- Link in a camera gimbal: the roll motor turns it, and it carries the pitch motor. Origin: where both axes cross; roll axis y (rearward), pitch axis x.
- Roll hub: front face at y = 33.8, 9 mm pilot, four M2 on a 13.5 mm circle.
- Pitch motor: inner face at x = −27, 30 mm across, 19 mm pilot, four M2 on a 24 mm circle; its hub's face is at x = −21.8.
- Both screw circles start at 45°.
- Roll ends at ±42° against a fixed 2 mm pin, 12 mm from the roll axis toward +x. This link holds a like pin for pitch, 12 mm ahead of the pitch axis.
- A cable with a 7 mm grommet passes beside the pitch motor.
- The camera sweeps 25 mm round the pitch axis.
- Load: 0.2 kg at 8.5 g. Quantity: 120 a year.

Two faces at a right angle call for one strip bent once. I use 3.04 mm 5052-H32, which takes the 4 mm inside radius without cracking, and laser-cut it. The holes are drilled after bending, in a jig, so that the two axes cross truly.

The sheet lies on the hub's front face and the motor's inner face. It leaves 2.2 mm to whatever is screwed to the pitch hub, and its back leg stays outside the camera's sweep. The strip is 18 mm high and stands on edge to the camera's weight. The weight also twists the back leg: 17 N × 32 mm / 50 mm³ is 11 MPa, so strength is ample.

It widens to a 30 mm disc under the motor. At the hub two ears, each 4 mm wide, stand 56.5° either side of the pin's place and meet it at ±42°. The pitch pin is pressed into a 1.98 mm hole.

CAD program (build123d, mm):

```python
"""Roll arm. From the roll hub round the camera's side to the pitch motor. The brief's origin, where both axes cross, lies here at (0, -8, 100.5)."""

import math
from build123d import *

PLATE = 3.04
M2_CLEAR = 2.4
PIN_PRESS = 0.02  # what a dowel's hole is reamed under
CAMERA_Z = 100.5
ROLL_RANGE = (-42, 42)
CASE_D = 30
CASE_PCD = 24
CASE_PILOT = 19
HUB_GAP = 2.2
HUB_PCD = 13.5
HUB_PILOT = 9
HUB_L = PLATE + HUB_GAP
PILOT_PLAY = 0.2
STOP_R = 12
STOP_D = 2
STOP_EAR = 4
ROLL_STOP = 0
PITCH_STOP = -90
LINK_W, LINK_BEND, LINK_WAY = 18, 4, 7
ROLL_FACE, PITCH_FACE, PITCH_Y = 31, -27, -8
ROLL_WAY_Y = 11.5
CUT = Mode.SUBTRACT
UP = (Align.CENTER, Align.CENTER, Align.MIN)


def polar(radius, angle):
    return radius * math.cos(math.radians(angle)), radius * math.sin(math.radians(angle))


def bolt_circle(pcd, count=4, start=45):
    return [polar(pcd / 2, start + 360 * k / count) for k in range(count)]


def angle_section(plane, corner, first, second, thickness, radius):
    """The section of a sheet bent square: its outer corner, and the signed lengths of its two legs."""
    (u, v), i, j = corner, math.copysign(thickness, first), math.copysign(thickness, second)
    with BuildSketch(plane) as bent:
        with BuildLine():
            Polyline((u, v), (u + first, v), (u + first, v + j), (u + i, v + j), (u + i, v + second), (u, v + second), close=True)
        make_face()
        fillet(bent.vertices().sort_by_distance((u + i, v + j, 0))[0], radius)
        fillet(bent.vertices().sort_by_distance((u, v, 0))[0], radius + thickness)
    return bent.sketch


ROLL_SEAT = Plane((0, ROLL_FACE, CAMERA_Z), (1, 0, 0), (0, -1, 0))
PITCH_SEAT = Plane((PITCH_FACE, PITCH_Y, CAMERA_Z), (0, 0, -1), (1, 0, 0))


def case_holes(plane, way=None, stop=None):
    """Pilot and screw holes for a gimbal motor's case, a way for its cable, and a hole for the stop pin at that angle."""
    with BuildSketch(plane) as holes:
        Circle(CASE_PILOT / 2 + PILOT_PLAY)
        with Locations(*bolt_circle(CASE_PCD)):
            Circle(M2_CLEAR / 2)
        if way:
            with Locations(way):
                Circle(LINK_WAY / 2)
            with Locations(polar(STOP_R, stop)):
                Circle((STOP_D - PIN_PRESS) / 2)
    return holes.sketch


def stop_ears(plane, stop, ends):
    """Two ears that meet the stop pin at the ends of a joint's range."""
    beside = math.degrees(math.asin((STOP_EAR + STOP_D) / 2 / STOP_R))
    with BuildSketch(plane) as ears:
        for angle in (stop + ends[0] - beside, stop + ends[1] + beside):
            SlotCenterPoint(polar(STOP_R * 3 / 4, angle), polar(STOP_R, angle), STOP_EAR)
    return ears.sketch


def hub_holes(plane):
    """Pilot and screw holes for a gimbal motor's hub."""
    with BuildSketch(plane) as holes:
        Circle(HUB_PILOT / 2 + PILOT_PLAY)
        with Locations(*bolt_circle(HUB_PCD)):
            Circle(M2_CLEAR / 2)
    return holes.sketch


hub, back = ROLL_SEAT.offset(HUB_L), ROLL_FACE - HUB_L
with BuildPart() as arm:
    extrude(angle_section(Plane.XY.offset(CAMERA_Z), (PITCH_FACE, back), -PITCH_FACE, PITCH_Y - back, PLATE, LINK_BEND), LINK_W / 2, both=True)
    with Locations(hub):
        Cylinder(LINK_W / 2, PLATE, align=UP)
    with Locations(PITCH_SEAT):
        Cylinder(CASE_D / 2, PLATE, align=UP)
    extrude(stop_ears(hub, ROLL_STOP, ROLL_RANGE), PLATE)
    extrude(hub_holes(hub), PLATE, mode=CUT)
    extrude(case_holes(PITCH_SEAT, (0, ROLL_WAY_Y - PITCH_Y), PITCH_STOP), PLATE, mode=CUT)

result = arm.part
```
